The shaft of an outrunner motor joins the rotor's bell to a propeller and runs in two ball bearings. Peak torque is 0.58 N m, and the propeller pulls up with 32 N at 13,000 rpm.

Heights are in mm above the motor's mounting face:
- Bearings with 5 bore: 3.5 to 8.5 and 17 to 22. The inner rings are 6.9 outside. The shaft slides in from above.
- Below the lower bearing, an M3 screw with a washer holds the shaft down through a rubber ring. The washer's upper face is at 2.7.
- The bell has a 5.5 bore from 23 to 27 and is pressed on from above. It must not slip while the propeller nut is tightened.
- The propeller has a 5.1 bore and sits from 27 to 36, under an M5 lock nut 6.2 high.

The bearings see dust and damp air. Make 40,000 a year.

The bearing seats need a hard, true surface that doesn't rust. I turn the shaft from 420 stainless steel, harden it and grind it.

The journal is 4.99 mm, so it slides into both bearings by hand. A collar 6.8 mm across and 1 mm high stands on the upper bearing's inner ring and carries the bell. It is smaller than the 6.9 mm ring, so it can't rub on the shield.

The bell's seat is 5.54 mm in a 5.5 mm bore. That press fit holds the shaft against the nut's torque. The seat ends in a short taper to 5 mm below the propeller, which also leads the bell on from above.

The top stays 5 mm up to a height of 43, with room for an M5 thread through the whole nut. At the thread's 4 mm core, peak torque gives 16 × 580 / (π × 4³) = 46 MPa. The lower end is bored for 7 mm of M3 thread.

CAD program (build123d, mm):

```python
"""Motor shaft. The collar stands on the upper bearing and carries the bell; the lower end is tapped M3."""

import math
from build123d import *

BEARING_BORE = 5
STATOR_Z = 8
STATOR_H = 14
BASE_H = STATOR_Z + STATOR_H
BELL_H = 5
BELL_HUB_Z = 1
SHAFT_D, SHAFT_SEAT_D, SHAFT_PRESS, JOURNAL_PLAY, COLLAR_D = 5, 5.5, 0.04, 0.01, 6.8  # propeller standard, 5 mm with M5; the press in the bell holds the shaft while its nut is turned
SHAFT_Z = 2.7
SHAFT_TOP = 43
SHAFT_TAP = 7
Z_PROP = BASE_H + BELL_H


def outline(corners):
    """A face in XY inside the corners (x, y, radius)."""
    points, turns = [Vector(c[0], c[1]) for c in corners], []
    for k, p in enumerate(points):
        back, on = (points[k - 1] - p).normalized(), (points[(k + 1) % len(points)] - p).normalized()
        half, r = math.radians(back.get_angle(on)) / 2, corners[k][2] if len(corners[k]) > 2 else 0
        turns.append((p + back * r / math.tan(half), p + (back + on).normalized() * (r / math.sin(half) - r), p + on * r / math.tan(half)) if r else (p,))
    edges = []
    for turn, following in zip(turns, turns[1:] + turns[:1]):
        edges += [Edge.make_three_point_arc(*turn)] if len(turn) > 1 else []
        edges += [Edge.make_line(turn[-1], following[0])] if (turn[-1] - following[0]).length > 1e-5 else []
    face = Face(Wire(edges))
    return face if face.normal_at().Z > 0 else -face


def turned(profile):
    """A half section (radius, height) for a revolve about z."""
    return Plane.XZ * outline(profile)


journal, seat, r = (BEARING_BORE - JOURNAL_PLAY) / 2, (SHAFT_SEAT_D + SHAFT_PRESS) / 2, SHAFT_D / 2
with BuildPart() as shaft:
    revolve(turned([(1.5, SHAFT_Z), (journal - 0.3, SHAFT_Z), (journal, SHAFT_Z + 0.3), (journal, BASE_H), (COLLAR_D / 2, BASE_H), (COLLAR_D / 2, BASE_H + BELL_HUB_Z),
                    (seat, BASE_H + BELL_HUB_Z), (seat, Z_PROP - 0.6), (r, Z_PROP - 0.1), (r, SHAFT_TOP - 0.6), (r - 0.6, SHAFT_TOP), (0, SHAFT_TOP),
                    (0, SHAFT_Z + SHAFT_TAP + 2.35), (1.25, SHAFT_Z + SHAFT_TAP + 1.6), (1.25, SHAFT_Z + SHAFT_TAP), (1.5, SHAFT_Z + SHAFT_TAP)]), Axis.Z)

result = shaft.part
```
